Design the fixed half of a door hinge for a power cabinet. Twelve go on each cabinet, four on each tall door and two on each short one: 720 a year.

- Cabinet: it is welded to a flat steel skin. The pin's axis is upright, 19 mm in front of that skin.
- Door: its edge is 16 mm to the left of the axis, and it opens by up to 110 degrees. Its own knuckle, a barrel of 14 mm, turns above this one on a brass washer of 14 x 1 mm.
- Pin: 8 mm, driven in from above until its tip is 48.5 mm below this part's top face. From 1 to 20 mm above the tip it carries a straight knurl, 8.2 mm over its crests. The pin must not turn or climb out.
- Load: a tall door weighs about 65 kg. Before the hinges settle, one may carry all of it, with a sideways pull of 220 N.

Foundry dust and hosing reach it.

The door turns on the pin, so this half has to hold the pin still. Its bore is 8 mm, and the knurl's 8.2 mm crests bite into it. It is 50 mm high, which encloses the whole knurl with the pin's tip just inside.

The block is milled from S235 flat bar and welded to the skin. Round the pin it has a radius of 7 mm at the front and toward the door, so its top carries the whole 14 mm washer and 9 mm stays free to the door's edge. Away from the door it reaches 13 mm from the axis. That makes a foot 20 mm wide and 50 mm high for the weld.

One hinge may take 640 N, 19 mm from the skin: 12 N·m over 20 × 50²/6 mm³ is 1.5 MPa. Sideways, 220 × 19 over 50 × 20²/6 adds 1.3 MPa. It is powder coated with the body.

The part in build123d (millimetres):

```python
"""Frame knuckle."""

from build123d import *

HINGE_Y = -19
LEAF_H = 50
KNUCKLE_R = 7
PIN_D = 8
KNUCKLE_BACK = 13
CUT, THROUGH, ORIGIN = Mode.SUBTRACT, 4000, [(0, 0)]


def ends(span):
    return span if isinstance(span, tuple) else (-span / 2, span / 2)


def disc(d, span, at=ORIGIN, plane=Plane.XY, mode=Mode.ADD):
    low, high = ends(span)
    with BuildSketch(plane.offset(low)) as sketch:
        with Locations(*at):
            Circle(d / 2)
    extrude(sketch.sketch, high - low, dir=plane.z_dir, mode=mode)


def holes(d, at=ORIGIN, span=THROUGH, plane=Plane.XY):
    disc(d, span, at, plane, CUT)


def contour(points, plane):
    """A closed outline through (u, v) or (u, v, corner radius)."""
    with BuildSketch(plane) as sketch:
        with BuildLine():
            Polyline(*[p[:2] for p in points], close=True)
        make_face()
        for u, v, r in [p for p in points if len(p) == 3]:
            fillet(sketch.vertices().sort_by_distance((u, v, 0))[0], r)
    return sketch.sketch


def prism(points, span, plane=Plane.XY, mode=Mode.ADD):
    low, high = ends(span)
    extrude(contour(points, plane.offset(low)), high - low, dir=plane.z_dir, mode=mode)


FRAME_KNUCKLE = [(-KNUCKLE_R, -HINGE_Y), (-KNUCKLE_R, -KNUCKLE_R, KNUCKLE_R), (KNUCKLE_BACK, -KNUCKLE_R, KNUCKLE_R), (KNUCKLE_BACK, -HINGE_Y)]

with BuildPart() as piece:
    prism(FRAME_KNUCKLE, (0, LEAF_H))
    holes(PIN_D)

result = piece.part
```
